Our robot's laser scanner looks out through a slot in the skirt, and through that slot one could see and reach the wiring. Please design the piece that closes it off.

Datum: the body's vertical axis, x to the right, y forward, heights from the floor.

- Scanner: centred at y 178, scan plane at 250. It needs 240 degrees of free view about the front. Below 264 it is a cone of 26 mm radius.
- Skirt: inside radius 222. The slot runs from 232 to 272, 77 degrees to each side of the front.
- Four M4 threaded pillars hang from the deck above at (±70, 113) and (±148, 66) and end at 264.
- Leads loop underneath, up to 220.
- The deck's underside is at 294. Two door motors and two door locks hang from it across the line of the fan's edges, down to 269 and 267. The heads of two M6 screws at (±190, 55) hang down to 290.7. The scanner's lead runs straight back at 280. From 277 up, the light ring and its LEDs reach in to radius 214.5.

It carries only its own weight and sees dust and damp cloths indoors. We need 1,000 a year.

The piece has to hide the inside without cutting into the 240 degree fan, whose edges run back at 30 degrees from the scanner. I make it one step in 3 mm black ABS, injection moulded: a floor at 232, level with the slot's lower edge, and a wall up to 264 with a rib on top, up to 292.

The wall runs parallel to the fan's edges and 5 mm behind them. Behind the scanner it is cut straight across at y 143, which leaves 9 mm to the cone.

It leans back 1.2 mm over its height. With that draft the whole step leaves a plain two-part mould upward, without slides. The floor's rim follows the skirt with about 0.3 mm of gap, so the skirt can still be put on and taken off.

Four ears at the wall's top, 16 mm wide with 4.5 mm holes, lie against the pillars and take screws from below. The underside is at 229, clear of the leads.

A wall that ends at 264 leaves 30 mm open under the deck, and fingers reach over it to the wiring. So the rib goes on from there to 2 mm under the deck. It thins from 3 to 2 mm, half on each face, so that it still leaves the mould upward. Up to 274 it reaches to within 1 mm of the skirt, and above that it ends 3 mm short of the light ring.

The rib has notches, open at the top, at least 3 mm clear of the door motors, the locks and the two screw heads. The notch for the scanner's lead is 20 mm wide, so that the plug passes too; the scanner's body stands 8 mm in front of it. The widest gap left elsewhere, beside the round motors, is under 10 mm, too narrow for a finger.

CAD program (CadQuery, mm):

```python
"""Lidar tunnel."""

import math
import cadquery as cq

BODY_R = 225
WALL = 3  # all large mouldings
INNER_R = BODY_R - WALL
SCAN_Z = 232
TUNNEL_BACK, TUNNEL_APEX, TUNNEL_SWEEP, TUNNEL_H = 143, 172, 30, 32  # its wall lies behind the 240 degree fan
TUNNEL_TABS = [(70, 113), (148, 66)]
TUNNEL_TOP = 292  # of the rib on the wall, 2 under the deck
TUNNEL_NOTCHES = [(-10, 10, 272), (110, 134.5, 264), (145.5, 189, 266), (185, 225, 287.5), (205, 240, 274)]  # both ends in x, and floor: lead, lock, door motor, screw head, light ring
CLEAR = {3: 3.4, 4: 4.5, 5: 5.5, 6: 6.6}


def polar(r, angle, about=(0, 0)):
    return about[0] + r * math.cos(math.radians(angle)), about[1] + r * math.sin(math.radians(angle))


def pairs(*points):
    """Each point on the right and on the left."""
    return [(side * x, y) for x, y in points for side in (1, -1)]


def wall_line(back, wide):
    """The swept line of the wall from right to left, set forward by back."""
    sweep = math.radians(TUNNEL_SWEEP)
    apex, middle = TUNNEL_APEX - back / math.cos(sweep), TUNNEL_BACK - back
    knee, end = (apex - middle) / math.tan(sweep), apex - wide * math.tan(sweep)
    return [(wide, end), (knee, middle), (-knee, middle), (-wide, end)]


def tunnel_step(down=0):
    """Floor, leaning back wall and top of the lidar's tunnel as one step; down gives the step under its wall."""
    front = [(-280, -20), (280, -20)]
    floor = cq.Workplane("XY").box(560, 300, 50, centered=(True, True, False)).translate((0, 130, SCAN_Z - down - 50))
    return (
        cq.Workplane("XY", origin=(0, 0, SCAN_Z - down))
        .polyline(front + wall_line(down, 280)).close()
        .workplane(offset=TUNNEL_H)
        .polyline(front + wall_line(down + 1.2, 280)).close()
        .loft(ruled=True)
        .union(floor)
    )


def tunnel_rib():
    """The rib on the wall's top. It thins upward by half a millimetre on each face, and its notches clear all that hangs from the deck."""

    def block(wide, low, high):
        front = [(-wide, -wide), (wide, -wide)]
        return (
            cq.Workplane("XY", origin=(0, 0, SCAN_Z + TUNNEL_H))
            .polyline(front + wall_line(low, wide)).close()
            .workplane(offset=TUNNEL_TOP - SCAN_Z - TUNNEL_H)
            .polyline(front + wall_line(high, wide)).close()
            .loft(ruled=True)
        )

    rib = block(280, 1.2, 1.7).cut(block(290, WALL + 1.2, WALL + 0.7))  # its front and its back
    # the notches widen upward, on the right and on the left
    for near, far, floor in {*TUNNEL_NOTCHES, *[(-b, -a, z) for a, b, z in TUNNEL_NOTCHES]}:
        rib = rib.cut(
            cq.Workplane("XZ")
            .polyline([(near, floor), (far, floor), (far + 0.5, TUNNEL_TOP + 1), (near - 0.5, TUNNEL_TOP + 1)])
            .close()
            .extrude(-BODY_R)
        )
    return rib


def make_lidar_tunnel():
    base, height = SCAN_Z - 10, TUNNEL_H + 20
    outline = (
        cq.Workplane("XY", origin=(0, 0, base))
        .polyline(wall_line(WALL + 1.6, 250) + [(-250, 250), (250, 250)])
        .close()
        .extrude(height)
    )
    for x, y in pairs(*TUNNEL_TABS):
        toward = 90 - math.copysign(TUNNEL_SWEEP, x)
        outline = outline.union(
            cq.Workplane("XY", origin=(*polar(10, toward, (x, y)), base))
            .slot2D(20 + 16, 16, toward)
            .extrude(height)
        )
    holes = (
        cq.Workplane("XY", origin=(0, 0, base))
        .pushPoints(pairs(*TUNNEL_TABS))
        .circle(CLEAR[4] / 2)
        .extrude(height)
    )
    body = cq.Solid.makeCone(
        INNER_R - 0.3, INNER_R - 1.1, TUNNEL_TOP - SCAN_Z + 10, pnt=cq.Vector(0, 0, SCAN_Z - WALL - 1)
    )
    return (
        tunnel_step()
        .cut(tunnel_step(WALL))
        .intersect(outline.cut(holes))
        .union(tunnel_rib())
        .intersect(cq.Workplane(obj=body))
    )


result = make_lidar_tunnel()
```
